- Carries the tyre of a mower's drive wheel on its hub motor.
- Heights run outward along the axle from the wheel's datum plane, in mm.
- Motor drum: end face at 51.5, spigot 29.8 across, five M5 threads on radius 34. The drum is 148 across; its flange and screw bosses reach radius 86 and height 19.
- Rubber tyre: from 8 to 54.5, bore 218.2 narrowing to 216.6 before it is stretched on, with nine grooves 3.2 wide. Its bead lies on the rim's outer face at 54.5.
- Wheel cap: five bosses 6 across on radius 98, ending at 50. Their 2.9 screws come from inside.
- The mower's side stands at −6.
- Load: 200 N on the tyre and 8 N m of drive torque.
- Outdoors, in wet grass. 120,000 a year.

A drum-shaped shell with a face at one end does this job and draws straight off a core, so it is injection moulded. Glass-filled nylon gives the stiffness for 200 N on the tyre.

The face is 3 mm thick and bolts flat to the motor. The wall under the tyre is 2.8 mm and tapers from 222.8 to 221.2 mm outside, which serves as draft and stretches the tyre by about 2%. A flange of 230 mm stops the tyre on the inboard side.

Stretch alone might let the tyre creep, so nine keys 3 mm wide enter its grooves. At 8 N m they share 8 / 0.112 = 71 N, about 8 N each.

Ten ribs, 2.4 mm thick, brace the wall to the face. They start at radius 76 to clear the drum and end at height 28, above its bosses. The corner between wall and face has a 1.5 mm radius. The cap's bosses sink into five pockets, so its screws are reached from inside.

The model, in FreeCAD:

```python
"""Wheel rim."""

import math
import FreeCAD as App
import Part
from FreeCAD import Vector


def spaced(radius, count, start=0):
    return [(radius * math.cos(a), radius * math.sin(a)) for a in (math.radians(start + 360 * k / count) for k in range(count))]


def rect(x0, x1, y0, y1):
    return [(x0, y0), (x1, y0), (x1, y1), (x0, y1)]


FRAME = 3  # thickness of the face
CORNER_R, ROOT_R = 1.5, 0.8  # inside corners of mouldings: between two walls, and at the root of a rib or boss
SMALL_CLEAR = 3.2
RIM_R = 111
TYRE_FROM = 8
SPOKES = 5
DRUM_END = 51.5
RIM_BOLTS = spaced(34, SPOKES, 88)
CAP_SCREWS = spaced(98, SPOKES, 80)
AXIS = Vector(0, 0, 1)


def slope(degrees):
    return math.tan(math.radians(degrees))


def prism(x0, x1, y0, y1, z0, z1, draft=0):
    """A rectangle at z0, narrowing by the draft toward z1."""
    inset = abs(z1 - z0) * slope(draft)
    wires = []
    for z, g in ((z0, 0), (z1, inset)):
        points = [Vector(x, y, z) for x, y in rect(x0 + g, x1 - g, y0 + g, y1 - g)]
        wires.append(Part.makePolygon(points + points[:1]))
    return Part.makeLoft(wires, True, True)


def post(d, z0, z1, x=0, y=0, draft=0):
    """A round boss or hole, d across at z0, narrowing by the draft toward z1."""
    height = abs(z1 - z0)
    base, direction = Vector(x, y, z0), Vector(0, 0, 1 if z1 > z0 else -1)
    if draft:
        return Part.makeCone(d / 2, d / 2 - height * slope(draft), height, base, direction)
    return Part.makeCylinder(d / 2, height, base, direction)


def revolved(profile):
    """A section of (radius, height, corner radius), turned about z."""
    p = [Vector(x, 0, z) for x, z, r in profile]
    corners = []
    for i, (x, z, r) in enumerate(profile):
        at = p[i]
        a = (at - p[i - 1]).normalize()
        b = (p[(i + 1) % len(p)] - at).normalize()
        turn = a.getAngle(b)
        leg = r * math.tan(turn / 2)
        middle = at + (b - a).normalize() * (r * (1 / math.cos(turn / 2) - 1))
        corners.append((at - a * leg, middle, at + b * leg, r))
    edges = []
    for (start, middle, end, r), following in zip(corners, corners[1:] + corners[:1]):
        if r:
            edges.append(Part.Arc(start, middle, end).toShape())
        edges.append(Part.LineSegment(end, following[0]).toShape())
    return Part.Face(Part.Wire(edges)).revolve(Vector(0, 0, 0), AXIS, 360)


RIM_FACE = DRUM_END + FRAME
RIM_KEYS = 9
STAY_START, STAY_TIP = 26, 28

rim = revolved([(15, TYRE_FROM - 2.4, 0), (RIM_R + 4, TYRE_FROM - 2.4, 0), (RIM_R + 4, TYRE_FROM, 0),
                (RIM_R + 0.4, TYRE_FROM, CORNER_R), (RIM_R - 0.4, RIM_FACE, 0), (15, RIM_FACE, 0)])
# the hollow's seam lies under a rib
hollow = revolved([(0, TYRE_FROM - 2.4, 0), (RIM_R - 2.4, TYRE_FROM - 2.4, 0), (RIM_R - 3.2, DRUM_END, CORNER_R), (0, DRUM_END, 0)])
rim = rim.cut(hollow.rotated(Vector(0, 0, 0), AXIS, STAY_START))

key = prism(RIM_R - 1.5, RIM_R + 2.3, -1.5, 1.5, TYRE_FROM, RIM_FACE, 0.6)
rim = rim.multiFuse([key.rotated(Vector(0, 0, 0), AXIS, 360 * k / RIM_KEYS) for k in range(RIM_KEYS)]).removeSplitter()

stay = prism(76, RIM_R - 1.5, -1.2, 1.2, DRUM_END, STAY_TIP, 0.6)  # ribs round the drum
rim = rim.multiFuse([stay.rotated(Vector(0, 0, 0), AXIS, STAY_START + 180 * k / SPOKES) for k in range(2 * SPOKES)])

# the ribs' roots, along the face and down the wall; the long arcs between ribs stay as they are
roots = []
for e in rim.Edges:
    c = e.CenterOfMass
    r = math.hypot(c.x, c.y)
    if 75 < r < RIM_R - 2 and c.z > STAY_TIP + 0.1 and e.Length < 40 and (r > 100 or abs(c.z - DRUM_END) < 0.01):
        roots.append(e)
rim = rim.makeFillet(ROOT_R, roots)

rim = rim.multiFuse([post(11.5, DRUM_END, 47.5, x, y, 1) for x, y in CAP_SCREWS])
roots = [e for e in rim.Edges if isinstance(e.Curve, Part.Circle)
         and abs(e.Curve.Radius - 11.5 / 2) < 0.01 and abs(e.CenterOfMass.z - DRUM_END) < 0.01]
rim = rim.makeFillet(ROOT_R, roots)

rim = rim.cut([post(6.5, 50, RIM_FACE, x, y, -1) for x, y in CAP_SCREWS]
              + [post(SMALL_CLEAR, 47, 50, x, y) for x, y in CAP_SCREWS]
              + [post(5.5, 50, 56, x, y) for x, y in RIM_BOLTS])

result = rim
Part.show(result)
```
